- Closes the underside of a desk haptic arm's housing and holds the arm to the desk.
- Datum: the arm's vertical axis; x sideways, y to the rear.
- Housing: 126 mm wide, back at y 140, straight sides from y -7, nose of radius 40 about the axis. A 1.5 mm skirt surrounds a recess 6 mm deep; the skirt may be opened where needed.
- The housing has M4 threads, 9 deep, facing down at (±54, -1) and (±55.5, 132.5).
- A circuit board stands 6 mm above on spacers, with M3 x 12 screws at x ±45, y 14 and 50.
- The desk takes M6 bolts, driven from above with the housing in place.
- Room on the desk: 200 x 240 mm.
- Load: 8.8 N up or down, 725 mm ahead of the axis, and 5.9 Nm about it. The arm should stay light.
- Dry lab; 30 a year.

The plate must fill the recess, reach out to the desk bolts and sit flat. It is milled from 6061-T6, 6 mm thick, so it ends flush with the skirt. Its edge lies 1.8 mm inside the housing's, which leaves 0.3 mm to the skirt.

Four ears carry 6.6 mm holes at (±51, -36) and (±74, 140), outside the housing, where a key reaches the bolts. At the inside corners where the rear ears leave the sides, at (±61.2, 122), a cutter leaves a radius, and above 1.1 mm it fouls the skirt. So each of these two corners has a 3 mm relief hole centred on it, and the outline is milled with a cutter of 3 mm at most. The ears' other inside corners are blunter, and there the cutter's 1.5 mm radius clears the skirt. A downward push of 8.8 N at 725 mm tips the plate about its front edge with 5.9 Nm. Over the 196 mm to the rear bolts that is 30 N for the pair. The same push upward puts 41 N on the front pair.

The four M4 holes are countersunk from below, so no head lifts the plate. The underside is relieved by 4 mm over 76 x 144 mm. The plate then stands on its rim, and nearly 120 g is saved. The relief stops short of the board's M3 threads, which keep the full 6 mm.

The model, in FreeCAD:

```python
"""Base plate."""

import math
import FreeCAD as App
import Part
from FreeCAD import Vector

CLEAR = {1.6: 1.8, 2: 2.4, 2.5: 2.9, 3: 3.4, 4: 4.5, 5: 5.5, 6: 6.6}
BASE_HALF = 63
BASE_FRONT = -7
BASE_BACK = 140
NOSE_R = 40
SKIRT = 1.5
ROOM_R = 10
PLATE_T = 6
RELIEF, RELIEF_DEPTH = (-38, 38, -18, 126), 4  # the plate's underside is relieved, and stands on its rim
FRONT_EAR = [(10, -31), (54, -56), (61, -54), (72, -29), (58, 4), (30, 4)]
REAR_EAR = [(50, 121), (82, 124), (87, 140), (76, 154), (58, 150), (42, 132)]
DESK_HOLES = [(51, -36), (74, 140)]
EAR_CORNERS, CORNER_D = [(61.2, 122)], 3  # relief holes where the rear ears leave the sides; the outline's cutter is no larger
BASE_SCREWS = [(54, -1), (55.5, 132.5)]
BOARD_Y = 32
BOARD_HOLES = [(x, y) for x in (-45, 45) for y in (-18, 18)]


def both_sides(points):
    return [(side * x, y) for x, y in points for side in (1, -1)]


def outline(points):
    points = [Vector(x, y, 0) for x, y in points]
    return Part.Face(Part.makePolygon(points + points[:1]))


def strip(x0, x1, y0, y1):
    return outline([(x0, y0), (x1, y0), (x1, y1), (x0, y1)])


def rounded(solid, r):
    """The upright solid with its vertical edges rounded."""
    corners = [e for e in solid.Edges if e.BoundBox.ZLength > 1]
    return solid.makeFillet(r, corners)


def slab(face, height):
    return face.extrude(Vector(0, 0, height))


def bored(points, d, depth):
    return [Part.makeCylinder(d / 2, depth, Vector(x, y, 0)) for x, y in points]


def countersunk(points, d, depth):
    """Screw holes with their heads in the underside."""
    r = CLEAR[d] / 2
    lead = (2.24 * d - CLEAR[d]) / 2
    heads = [Part.makeCone(r + lead, r, lead, Vector(x, y, 0)) for x, y in points]
    return bored(points, CLEAR[d], depth) + heads


def base_outline(inset=0):
    """The base's sides and back, closed round its nose."""
    half, back, r = BASE_HALF - inset, BASE_BACK - inset, NOSE_R - inset
    # direction in which the slanted front edge touches the nose
    a = math.atan2(BASE_FRONT, BASE_HALF) - math.acos(NOSE_R / math.hypot(BASE_HALF, BASE_FRONT))
    x, y = r * math.cos(a), r * math.sin(a)
    front = (r - half * math.cos(a)) / math.sin(a)
    start, end = Vector(-x, y, 0), Vector(x, y, 0)
    sides = Part.makePolygon([
        end,
        Vector(half, front, 0),
        Vector(half, back, 0),
        Vector(-half, back, 0),
        Vector(-half, front, 0),
        start,
    ])
    nose = Part.Arc(start, Vector(0, -r, 0), end).toShape()
    return Part.Face(Part.Wire(sides.Edges + [nose]))


ears = [
    rounded(slab(outline([(side * x, y) for x, y in ear]), PLATE_T), 4)
    for ear in (FRONT_EAR, REAR_EAR)
    for side in (1, -1)
]
plate = slab(base_outline(SKIRT + 0.3), PLATE_T).multiFuse(ears).removeSplitter()
plate = plate.cut(rounded(slab(strip(*RELIEF), RELIEF_DEPTH), ROOM_R))

holes = bored(both_sides(DESK_HOLES), CLEAR[6], PLATE_T)  # M6 desk bolts
holes += countersunk(both_sides(BASE_SCREWS), 4, PLATE_T)
holes += bored([(x, BOARD_Y + y) for x, y in BOARD_HOLES], 3, PLATE_T)
holes += bored(both_sides(EAR_CORNERS), CORNER_D, PLATE_T)  # keeps the cutter's radius off the skirt
for hole in holes:
    plate = plate.cut(hole)

result = plate
Part.show(result)
```
